Between the two lanes of a roller deck runs a low divider, and four of these parts carry its cap above the deck's cross beams. From the top of a 38.1 mm square steel beam, the cap's seat is at 104.7 mm, with an upright M3 thread in the middle for a screw that reaches 6.8 mm in. Two upright plates, reaching 75 mm above the beam, run past it and must stand 12.7 mm apart, one against each side. The cap is 19 mm wide inside. A skewed box can push one post sideways with 710 N, 92 mm above the beam. The deck gets wet at times; 480 pieces a year.

A square bar of 12.7 mm answers two needs at once: it carries the cap and spaces the plates on either side. It also leaves about 3 mm a side inside the cap, so the cap drops on without fitting.

I check it as if it stood alone. At the foot 710 N × 92 mm = 65 N m, and the bar's section modulus is 12.7³/6 = 341 mm³, so the stress is 192 MPa against 235 MPa for S235. The plates beside it take part of that. A 10 mm bar would reach 390 MPa, so this is not a place to save steel.

The bar is sawn to 104.7 mm and welded upright on the beam. With a square-cut foot the weld is too weak: fillets have room only on the two faces clear of the plates, and with 3 mm throats their section modulus is 2 × 3 × 12.7²/6 = 161 mm³, so 65 N m gives about 400 MPa against 235 MPa. So the foot has a 4 mm × 45° bevel on each of the two sides that meet the plates, welded full and ground flush before the plates go on; those two welds alone have 324 mm³, which brings the stress to about 200 MPa. One M3 hole is tapped 10 mm deep in the top, for 6.8 mm of screw. It is coated together with the frame, which deals with the wet.

The model, in CadQuery:

```python
"""Divider post. z = 0 is the cap's seat, and the top of the beam lies at z = -104.7."""

import cadquery as cq

TUBE = 38.1
PITCH = {3: 0.5, 4: 0.7, 5: 0.8, 6: 1, 8: 1.25, 10: 1.5, 22: 1}
FRAME_Z = 479
DECK_TOP = 625
DIVIDER_T = 3.175
FRAME_TOP = FRAME_Z + TUBE
BLOCK = 12.7
BLOCK_TAP = 10
FOOT_BEVEL = 4  # welded full and ground flush before the plates go on
BLOCK_L = DECK_TOP - DIVIDER_T - FRAME_TOP


def pilot_depth(m, deep):
    return deep + 3 * PITCH[m]


def tap(body, m, deep):
    body = body.faces(">Z").workplane(origin=(0, 0, 0)).hole(m, deep)
    return (
        body.faces(">Z")
        .workplane(origin=(0, 0, 0))
        .hole(round(m - PITCH[m], 1), pilot_depth(m, deep))
    )


post = (
    cq.Workplane("XY")
    .rect(BLOCK, BLOCK)
    .extrude(-BLOCK_L)
    .faces("<Z")
    .edges("|X")
    .chamfer(FOOT_BEVEL)  # the plates run along x, one against each of these sides
)

result = tap(post, 3, BLOCK_TAP)
```
